Design the axle on which a mower's caster roller turns. The roller has two 608 ball bearings with 8.00 mm bores, their middles 18.5 mm to each side of the fork's centre plane. Loose sleeves fill the space between bearings and fork legs. The legs' inner faces are 54 mm apart, their outer faces 61.8 mm, and each leg has a plain 8.1 mm hole.

The worst load is a drop of the mower's nose onto one caster, 300 N across the axle. The roller spins on its bearings, so the axle itself needn't turn. It runs 42 mm above wet, gritty lawn for years and must still come out when a bearing is changed. Nothing may stand out more than 5 mm beyond either leg. Quantity: 100,000 a year, two per mower.

At 100,000 a year a headed pin beats a turned one: the head is upset from wire in one blow and the groove is rolled, so hardly any steel is lost. Stainless 304 heads well and doesn't rust into the bearings.

The shank is 7.96 mm, which slides through the 8.00 mm bores by hand. Each bearing passes on 150 N about 10.5 mm from the middle of its leg. That bends the pin with 1.6 N m, or 1,580 / 49.5 = 32 MPa, which is little for this steel.

A 12 mm head, 2.5 mm high, stops the pin on one side. On the other, a 7 mm groove takes a standard E-clip that can be pulled off for service. The groove begins 62.1 mm from the head, so the fork keeps about 0.3 mm of play and its legs are not pinched. It lies outside the leg, where no bending reaches it. The end is chamfered to find the bearings, and stands out 3.7 mm.

CAD program (build123d, mm):

```python
"""Caster pin. z runs along it from the underside of its head; the fork's centre plane lies at about z = 31."""

import math
from build123d import *

CUT = Mode.SUBTRACT
LEG_X = 27
LEG_T = 4
PIN_D = 7.96


def outline(corners, inset=0, plane=Plane.XY):
    """A sketch through corners (u, v) or (u, v, radius), drawn inset from them."""
    points = [Vector(c[0], c[1]) for c in corners]
    turn = math.copysign(1, sum(a.cross(b).Z for a, b in zip(points, points[1:] + points[:1])))
    arcs = []
    for k, (p, corner) in enumerate(zip(points, corners)):
        a, b = (p - points[k - 1]).normalized(), (points[(k + 1) % len(points)] - p).normalized()
        p += Vector(-(a + b).Y, (a + b).X) * (turn * inset / (1 + a.dot(b)))
        r = max(corner[2] - inset * turn * math.copysign(1, a.cross(b).Z), 0.5) if len(corner) > 2 and corner[2] else 0
        half = math.radians(a.get_angle(b)) / 2
        arcs.append((p - a * r * math.tan(half), p + (b - a).normalized() * r * (1 / math.cos(half) - 1), p + b * r * math.tan(half)) if r else (p, p, p))
    edges = []
    for arc, following in zip(arcs, arcs[1:] + arcs[:1]):
        edges += [Edge.make_three_point_arc(*arc)] if (arc[0] - arc[2]).length > 1e-6 else []
        edges += [Edge.make_line(arc[2], following[0])] if (arc[2] - following[0]).length > 1e-6 else []
    return Face(Wire(edges)).moved(plane.location)


def turned(profile, x=0, y=0):
    """A profile of corners (r, z) or (r, z, radius) revolved about z."""
    return Solid.revolve(outline(profile, 0, Plane.XZ), 360, Axis.Z).moved(Location((x, y, 0)))


def ring(d0, d1, z0, z1, x=0, y=0):
    return turned([(d0 / 2, z0), (d1 / 2, z0), (d1 / 2, z1), (d0 / 2, z1)], x, y)


CLIP_GROOVE = (7, 0.95)  # DIN 6799, size 7


def pin_profile(d, length):
    r = d / 2
    return [(0, -2.5), (5.6, -2.5), (6, -2.1), (6, 0), (r, 0), (r, length - 0.8), (r - 0.6, length), (0, length)]


PIN_GROOVE = 2 * (LEG_X + LEG_T) + 0.1
PIN_LENGTH = PIN_GROOVE + 3.4
d = PIN_D
length = PIN_LENGTH
groove = PIN_GROOVE

with BuildPart() as part:
    add(turned(pin_profile(d, length)))
    add(ring(CLIP_GROOVE[0], 10, groove, groove + CLIP_GROOVE[1]), mode=CUT)

result = part.part
```
